Cables for five motors run up through the hollow drive in a robot arm's base. The motor's shaft spins round them at up to 6,200 rpm; this part keeps them off it.
Datum: output face of the gear; depths into the drive, in mm.
- The gear's output has a 20 bore from 2 to 19.5 deep, with a 0.5 lead-in at its mouth (the 19.5 end), ending at a shoulder with an 18.6 opening. The part is held there and turns with the output, ±170 degrees.
- The motor's shaft has a 22 bore and ends at about 129 deep; the motor's rear face is at 130.
- A plastic end bush with a 20 bore, 4 deep, goes over the far end, behind the motor.
- Cables: two of 5 and three of 4 diameter, greased, which must slide and twist freely.
- 120 a year.

There is 1 mm a side between the gear's seat and the spinning bore, so the wall must be thin, straight and hard to dent. Drawn stainless tube, 304, is all that, and grease and damp don't mark it. It is sawn to 133 mm and ground outside.

Grinding brings the tube from 20.6 to 20.03 mm. That is 0.03 mm over the gear's bore, a press fit that holds it over 17 mm of length. The lead-in at the bore's mouth starts the tube's square end, and the shoulder sets its depth. To the shaft's 22 mm bore there remains almost 1 mm all round.

Inside, the drawn bore of 18.6 mm stays as it is. It matches the opening in the shoulder, so the cables meet no step, and it leaves the five of them room to twist.

The tube ends at 135 mm, 5 mm behind the motor. The end bush takes 4 mm of that, so it turns 1 mm clear of the motor.

The part in CadQuery (millimetres):

```python
"""J1 guard tube. Keeps the cables off the rotor shaft that they pass through. It is pressed into the gear's output, up to a shoulder."""

import cadquery as cq

TUBE_PRESS = 0.03
TUBE_SHOULDER = 2
TUBE_OUT = 5

# The motor: a frameless servo kit in its housing. The flange's face is z = 0, the shaft points to +z.
stack = 50
bearing = (25, 37, 7)  # bore, outside, width
lip = 2
brake = (58, 14)  # diameter, length
encoder = 8

stator_z = -lip - bearing[2] - 1.5
shield_z = stator_z - stack - 1.5
brake_z = shield_z - bearing[2] - 2
encoder_z = brake_z - brake[1]
end_z = encoder_z - encoder

# The gear: a reducer with its output bearing. The output's face is z = 0, the input side is +z.
length = 37
hollow = 20  # seat of the guard tube
tube = (20.637, 1)  # the guard tube's stock: diameter, wall

inside = tube[0] - 2 * tube[1]
outside = hollow + TUBE_PRESS
z0 = TUBE_SHOULDER
z1 = length - end_z + TUBE_OUT

result = (
    cq.Workplane("XY")
    .workplane(offset=z0)
    .circle(outside / 2)
    .circle(inside / 2)
    .extrude(z1 - z0)
)
```
